A pressing drum on a swinging frame hangs from a vertical M12 eye bolt. Your part carries that bolt. It sits on a crossbar, 40 wide and 20 high, and the bolt is 185 mm from the bar's centreline.

The bolt's nuts rest on top, through a polyurethane ring of 28 mm outside diameter, and set the drum's height. When a lumpy sack passes, the frame swings up 8°. The bolt leans with it and shifts by up to 15 mm toward the crossbar at your part's top. Then the drum falls back. At rest the bolt pulls with about 260 N; I estimate 2.2 kN for the blow when it lands.

It happens with every sack, some 350 times an hour. Sixty machines a year, one each.

The landing blow decides this one. From the bolt to the bar's near edge is 165 mm, so 2.2 kN gives 363 N m. A tongue as wide as the bar, 40, and 15 thick has 1,500 mm³: 242 MPa. S235 would yield there, and a blow that hard with every sack would crack the weld at the root by fatigue, whatever the steel: a welded root bears some 50 MPa over millions of blows, and 242 is nearly five times that. So the tongue widens evenly from 40 at the slot's end to 240 at the bar's near edge, stays 240 across the bar, which is 620 long, and is welded along both of the bar's edges. That gives 9,000 mm³ and 40 MPa, so S235 is enough. The 2.2 kN is only my estimate, so the blow must be measured on the first machine; the root bears up to 2.7 kN. The two posts under the crossbar don't: they are tubes of 40 x 20 with 3 mm walls, and 2.2 kN at 185 mm from the bar's centreline puts 204 N m on the weld at the top of each. On 3,040 mm³ that is 67 MPa, before the bar's own sag adds to it. So I ask the designer of the posts and the bar for a heavier section, one that keeps this weld within 50 MPa with the sag included. The 204 N m alone take 4,080 mm³. Until the posts and the bar have it, they are too weak, and the machine must not run with sacks.

It is laser cut, 234 long. It covers the bar's full 40 mm for the weld and ends 29 mm past the bolt.

The bolt needs a slot, not a hole. It shifts 15 mm and has a radius of 6, which makes 21; the slot reaches 24 toward the bar and 16 the other way. Its width of 14 guides the M12 sideways and still leaves 7 mm of the ring resting on each side. The slot lies where the bending moment is small, so it costs no strength at the root.

CAD program (CadQuery, mm):

```python
"""Tongue. The origin is the resting bolt's axis, on the underside that lies on the bar; x runs toward the bar, z up."""

import math
import cadquery as cq

STAY_W = 40
STAY_XS = (605, 1135)
SWING_DROOP = 16
EYE_AT = (-178, 50)
TONGUE_L = 234
TONGUE_T = 15
TONGUE_ROOT_W = 240  # keeps the weld at the bar within 50 MPa


def sin(degrees):
    return math.sin(math.radians(degrees))


def cos(degrees):
    return math.cos(math.radians(degrees))


HANGER_X = STAY_XS[1] + EYE_AT[0] * cos(SWING_DROOP) - EYE_AT[1] * sin(SWING_DROOP)


def make_tongue():
    end = STAY_XS[1] + STAY_W / 2 - HANGER_X
    # Widens from the slot's end to the bar's near edge
    half = [(end - TONGUE_L, STAY_W / 2), (24, STAY_W / 2), (end - STAY_W, TONGUE_ROOT_W / 2), (end, TONGUE_ROOT_W / 2)]
    return (
        cq.Workplane("XY")
        .polyline(half + [(x, -y) for x, y in half[::-1]])
        .close()
        .extrude(TONGUE_T)
        .edges("|Z")
        .fillet(3)
        .faces(">Z")
        .workplane(origin=(4, 0, 0))
        .slot2D(40, 14)
        .cutThruAll()
    )


result = make_tongue()
```
